A bevel pinion hangs from two taper bearings, and shims set its height. This sleeve holds both bearings' outer rings, so that shaft and bearings go in as one unit. We need 600 a year.

Datum: the face that rests on the shim, z up. The housing has a 56 mm bore, 48.5 mm deep below the datum, in a round recess of 87 mm. It has four M6 threads on a 69 mm circle, from 45°. The outer rings are both 47 mm across. The lower one is 11.5 mm wide with its back at z = -35 and opens downward; the upper is 12 mm wide with its back at z = -20 and opens upward. A gear turns above z = 10; its 32 mm hub reaches the upper bearing.

In an emergency stop the teeth push up to 10.3 kN sideways at z = -74, and up to 5.7 kN upward. All of it runs in oil.

Both seats must lie on one axis, because the pinion overhangs them. The sleeve is turned from C45 tube, which is stiff and leaves little to bore out.

Each seat is 46.975 mm, a light press for the 47 mm rings. Between them the bore narrows to 41 mm over 15 mm. That land gives both rings a shoulder 3 mm high, and they press on it from opposite sides. The outside is 55.96 mm, 0.04 mm under the housing's bore, so the wall round the rings is 4.5 mm. At 47 mm long the body covers the whole lower ring and stops short of the floor.

The flange is 85 mm across and 6 mm thick. Its four M6 screws are countersunk, as the gear turns just above, and each holds down about 1.4 kN of the upward thrust.

The model, in FreeCAD:

```python
"""Bearing sleeve."""

import math
import FreeCAD as App
import Part
from FreeCAD import Vector

SLIP = 0.04  # comes off every spigot
CUP_PRESS = 0.025  # comes off the seat of every taper cup: N7
CLEARANCE = {3: 3.4, 4: 4.5, 5: 5.5, 6: 6.6, 8: 9}
COUNTERSUNK = {5: (11.2, 3, 11.4), 6: (13.44, 4, 13.6)}  # ISO 10642: head, key and countersink
BEARING_32005 = (25, 47, 15, 15, 11.5, 0.6, 5.2, 19, 15.996, 13.995, -65.17, 74.429)
LOWER_CUP_Z = 209
UPPER_CUP_Z = 224
SLEEVE_Z, SLEEVE_D, SLEEVE_L, SLEEVE_WAIST = 244, 56, 47, 41
SLEEVE_FLANGE_D = 85
SLEEVE_FLANGE_T = 6
SLEEVE_PCD = 69
SLEEVE_SCREWS = 4


def polar(r, degrees):
    return r * math.cos(math.radians(degrees)), r * math.sin(math.radians(degrees))


def bolt_circle(pcd, count, first=0):
    return [polar(pcd / 2, first + k * 360 / count) for k in range(count)]


def half_section(points):
    """(radius, z) points, to be revolved about Z."""
    corners = [Vector(r, 0, z) for r, z in points]
    return Part.Face(Part.makePolygon(corners + corners[:1]))


def sleeve_outline():
    """From the underside of the flange."""
    seat, waist, outside = (BEARING_32005[1] - CUP_PRESS) / 2, SLEEVE_WAIST / 2, (SLEEVE_D - SLIP) / 2
    lower, upper = LOWER_CUP_Z - SLEEVE_Z, UPPER_CUP_Z - SLEEVE_Z
    flange = SLEEVE_FLANGE_D / 2
    return [
        (seat, -SLEEVE_L + 0.5), (seat + 0.5, -SLEEVE_L),
        (outside - 1, -SLEEVE_L), (outside, -SLEEVE_L + 1),
        (outside, 0),
        (flange - 0.5, 0), (flange, 0.5),
        (flange, SLEEVE_FLANGE_T - 0.3), (flange - 0.3, SLEEVE_FLANGE_T),
        (seat + 0.5, SLEEVE_FLANGE_T), (seat, SLEEVE_FLANGE_T - 0.5),
        (seat, upper), (waist, upper), (waist, lower), (seat, lower),
    ]


SLEEVE_PLACES = bolt_circle(SLEEVE_PCD, SLEEVE_SCREWS, 45)

sleeve = half_section(sleeve_outline()).revolve(Vector(0, 0, 0), Vector(0, 0, 1), 360)

hole_r, sink_r = CLEARANCE[6] / 2, COUNTERSUNK[6][2] / 2
sink_depth = sink_r - hole_r  # 90 degree countersink
for x, y in SLEEVE_PLACES:
    hole = Part.makeCylinder(hole_r, SLEEVE_FLANGE_T, Vector(x, y, 0))
    sink = Part.makeCone(hole_r, sink_r, sink_depth, Vector(x, y, SLEEVE_FLANGE_T - sink_depth))
    sleeve = sleeve.cut(hole).cut(sink)

result = sleeve
Part.show(result)
```
